- Sits between a gripper jaw and one of the two sliding bars that carry it. The opposite jaw has bars of its own at the same level, and this jaw must travel over them.
- Datum: the jaw's gripping face, x = 0, with x outward; the bar's centreline.
- Bar: 60 mm wide, 25 thick, with M10 threads at x 48 and 88.
- Jaw above: a flat underside from x 0 to 112, much wider than the bar, with matching clearance holes.
- The opposite bars carry screw heads 4.4 mm high.
- The opposite jaw's air cylinder also lies under this jaw's path. Its top is 7.5 mm above the bars' upper faces.
- Each joint takes a tilting couple of up to 0.38 kNm, when the jaws close on something with their tips.
- Nothing may reach past the gripping face.
- 80 a year.

It is a spacer, and its thickness is the one size that matters. At 12 mm the jaw passes the opposite bars' screw heads with 7.6 mm to spare, and the opposite cylinder with 4.5 mm. That is enough for some dirt or a single carton flap of 4 mm board, but not for a flap folded double.

In plan it is 105 × 60 mm: as wide as the bar, and from x 5 to 110. That supports nearly the whole depth of the jaw and stays 5 mm behind the gripping face. The length also helps against tilting. The closing jaw leans on the outer edge at x 110, 62 mm from the inner screw, so 0.38 kNm pulls that screw with 6.1 kN at most, well below an M10's preload.

I laser cut it from 12 mm 6061-T6 plate, with both 11 mm holes in the same cut. They are plain clearance holes, since the screws locate the jaw in the bar and the shim only has to be flat.

CAD program (FreeCAD, mm):

```python
"""Jaw shim."""

import FreeCAD as App
import Part
from FreeCAD import Vector

BAR_W = 60
SHIM_T = 12
CLEAR = {3: 3.4, 4: 4.5, 5: 5.5, 6: 6.6, 8: 9, 10: 11, 12: 13.5, 16: 17.5, 20: 22, 24: 25}


def block(x0, x1, y0, y1, z0, z1):
    return Part.makeBox(x1 - x0, y1 - y0, z1 - z0, Vector(x0, y0, z0))


def holes(shape, at, points, d, depth):
    """Plain holes that come with the blank: cut by the laser, cored, or part of a bought piece."""
    for x, y in points:
        shape = shape.cut(Part.makeCylinder(d / 2, depth, Vector(x, y, at - depth)))
    return shape


JAW_SCREW_X = (48, 88)

shim = block(5, 110, -BAR_W / 2, BAR_W / 2, 0, SHIM_T)
shim = holes(shim, SHIM_T, [(x, 0) for x in JAW_SCREW_X], CLEAR[10], SHIM_T)

result = shim
Part.show(result)
```
